A small flyback transformer makes 2.3 kV peak, and this part carries its windings, core and pins. It is potted in a cup on a circuit board. 800 a year.

Datum: the core's centre, y along the winding axis, z toward the board.

- Core: E 25/13/7 pair, 25 mm wide, 7.2 mm square centre leg, window 17.9 × 17.9 mm.
- Cup: 28 × 28 mm inside, floor at z -8.5. The part must centre itself there.
- Secondary: 900 turns of 0.071 mm wire, at most 500 V between turns that can touch.
- Two primaries, one at each end: 18 turns of 0.4 mm wire.
- Pins, 0.8 mm with a 0.95 mm knurl, pressed in 2.5 mm, shoulders at z 8.5. Primaries: x -5.08 and -10.16, y ±10.16. Secondary: x 11.4, y ±4.95.
- No lead may cross a winding.
- Flame-retardant, and fit for soldering and epoxy.

Five secondary sections bring 2.3 kV down to 460 V each. A section is 0.7 mm wide at its narrowest and wound 2.6 mm deep; its 180 turns fill about half of that. Such slots between 1.1 mm flanges are poor work for a cutter, so the part is injection-moulded in flame-retardant, glass-filled PBT.

The mould parts at the tube's top, with 0.5° of draft both ways. A side core forms the bore, 7.7 mm widening to 8.0 mm, around the 7.2 mm leg. The overall winding length of 17.3 mm leaves 0.3 mm at each end of the core's window.

Barriers 2 mm thick part the secondary from the primaries and carry its pins. A 1.2 mm slot takes the wire from section to section and runs 0.8 mm into each barrier, so the leads rise clear of the turns. The primaries' pins stand on end rails above the core. Rails and corner noses reach 13.8 mm from the centre and locate the part in the cup with 0.2 mm a side.

CAD program (CadQuery, mm):

```python
"""Bobbin. Stands on its flanges in the cup, centred by its rails and their noses. All is drafted from the tube's top, where the mould parts."""

import math

import cadquery as cq

CORE_WIDE = 25
BORE, TUBE, FLANGE, FLANGE_THICK, BARRIER, WOUND, DRAFT = 7.7, 9.8, 17, 1.1, 2, 15, 0.5
PRIMARY_WIDE, SECTION_WIDE, SECTIONS, WIRE_SLOT, LEAD_GROOVE = 1.6, 0.7, 5, 1.2, 0.8
SECTION_PITCH = SECTION_WIDE + FLANGE_THICK
SECONDARY_LONG = SECTIONS * SECTION_PITCH - FLANGE_THICK
BARRIER_Y = (SECONDARY_LONG + BARRIER) / 2
PRIMARY_Y = BARRIER_Y + (BARRIER + PRIMARY_WIDE) / 2
BOBBIN_END = PRIMARY_Y + PRIMARY_WIDE / 2 + FLANGE_THICK
PIN_SEAT = 0.75
PIN_RAIL = 3
PIN_PITCH = 5.08
HV_PIN_X = 11.4
COIL_PINS = [(-k * PIN_PITCH, side * 2 * PIN_PITCH) for side in (-1, 1) for k in (2, 1)] + [(HV_PIN_X, side * BARRIER_Y) for side in (-1, 1)]
CUP = 30
CUP_WALL = 1
CUP_PLAY = 0.2
CUP_REACH = CUP / 2 - CUP_WALL - CUP_PLAY

parting = cq.Workplane("XY", origin=(0, 0, TUBE / 2))
flanges = (
    cq.Sketch()
    .rarray(1, SECTION_PITCH, 1, SECTIONS - 1)
    .rect(FLANGE, FLANGE_THICK)
    .reset()
    .rarray(1, 2 * BARRIER_Y, 1, 2)
    .rect(FLANGE, BARRIER)
    .reset()
    .rarray(1, 2 * BOBBIN_END - FLANGE_THICK, 1, 2)
    .rect(FLANGE, FLANGE_THICK)
    .reset()
)

rail_x = HV_PIN_X + PIN_RAIL / 2
rail_y0 = BOBBIN_END - FLANGE_THICK / 2
rail_y1 = 2 * PIN_PITCH + PIN_RAIL / 2
flanges_and_rails = (
    flanges.copy()
    .push([(rail_x / 2, side * BARRIER_Y) for side in (-1, 1)])
    .rect(rail_x, BARRIER)
    .reset()
    .rarray(1, rail_y0 + rail_y1, 1, 2)
    .rect(2 * CUP_REACH, rail_y1 - rail_y0)
    .reset()
    .rarray(CORE_WIDE, 2 * CUP_REACH - PIN_RAIL, 2, 2)
    .rect(WIRE_SLOT, PIN_RAIL)
    .reset()
    .clean()
)

tube = parting.rect(TUBE, 2 * BOBBIN_END - FLANGE_THICK).extrude(-TUBE, taper=DRAFT)
lower = parting.placeSketch(flanges).extrude(-(FLANGE + TUBE) / 2, taper=DRAFT)
upper = parting.placeSketch(flanges_and_rails).extrude((FLANGE - TUBE) / 2, taper=DRAFT)
bobbin = tube.union(lower).union(upper)

# The secondary crosses from section to section in a slot, whose ends take its leads up the barriers, clear of the turns
slot_long = SECONDARY_LONG + 2 * LEAD_GROOVE
slot_flare = 2 * FLANGE * math.tan(math.radians(DRAFT))
slot = (
    parting.rect(WIRE_SLOT, slot_long)
    .workplane(offset=FLANGE)
    .rect(WIRE_SLOT + slot_flare, slot_long + slot_flare)
    .loft(ruled=True, combine=False)
)
bobbin = bobbin.cut(slot)

lead_slots = (  # the primaries' leads
    cq.Workplane("XY", origin=(0, 0, WOUND / 2))
    .pushPoints([(-1.5 * PIN_PITCH, side * 2 * PIN_PITCH) for side in (-1, 1)])
    .rect(WIRE_SLOT, 2 * PIN_RAIL)
    .extrude(FLANGE)
)
bobbin = bobbin.cut(lead_slots)

bore_flare = 2 * 2 * BOBBIN_END * math.tan(math.radians(DRAFT))
bore = (
    cq.Workplane("XZ", origin=(0, -BOBBIN_END, 0))
    .rect(BORE, BORE)
    .workplane(offset=-2 * BOBBIN_END)
    .rect(BORE + bore_flare, BORE + bore_flare)
    .loft(ruled=True, combine=False)
)
bobbin = bobbin.cut(bore)

pin_seats = parting.pushPoints(COIL_PINS).circle(PIN_SEAT / 2).extrude(FLANGE)
bobbin = bobbin.cut(pin_seats)

result = bobbin
```
